- Closes the gap between the road and the front wall of a sweeper's dirt hopper, just behind the sweeping roller, so that dust and air stay inside.
- Heights from the road: the hopper's floor is at 70 mm, and four M4 screws in its front wall are at 100 mm, 110 and 330 mm either side of the middle.
- A steel clamp strip, 16 mm high and centred on the screws, presses it to the wall.
- Side walls stand 373 mm either side of the middle. The hopper draws out rearward and takes this part along.
- It must pass over stones at up to 8 km/h, and it is hit by flying grit, rain and sun.
- It wears out, so the user replaces it. 20 a year, plus spares.

A rigid lip would catch on the first stone, so this is a plain strip of 5 mm EPDM, a rubber that stands sun and rain. It ends 8 mm above the road: low enough to hold the dust back, and high enough not to drag on a flat surface.

The top edge is level with the clamp strip's, 8 mm above the screws, which makes the strip 100 mm high. Below the hopper's floor, 62 mm hang free and can fold back over a stone.

It is 740 mm long and leaves 3 mm to each side wall, so it draws out with the hopper without rubbing. Four 4.5 mm holes take the screws. The strip is symmetrical, so it can be turned round when one face is worn. It is cut flat from sheet and needs no mould.

CAD program (OpenSCAD, mm):

```openscad
// Rear skirt.

$fn = 96;

eps = 0.5;

BOX_X = 375;
SKIRT_T = 5;
SKIRT_Z = [8, 66];
STRIP = [16, 3];
FLAP_SCREWS = [-330, -110, 110, 330];
CLEAR_M4 = 4.5;

FLAP_ENDS = [5 - BOX_X, BOX_X - 5];
REAR_SKIRT_Z = 100;  // its screws on the hopper's lip

// A skirt or its clamp strip; y = 0 is the row of screws.
module strip_sheet(t, low, high, ends, screws) {
    difference() {
        translate([ends[0], low, 0])
            cube([ends[1] - ends[0], high - low, t]);
        for (x = screws)
            translate([x, 0, -eps])
                cylinder(d = CLEAR_M4, h = t + 2 * eps);
    }
}

strip_sheet(SKIRT_T, SKIRT_Z[0] - REAR_SKIRT_Z, STRIP[0] / 2, FLAP_ENDS, FLAP_SCREWS);
```
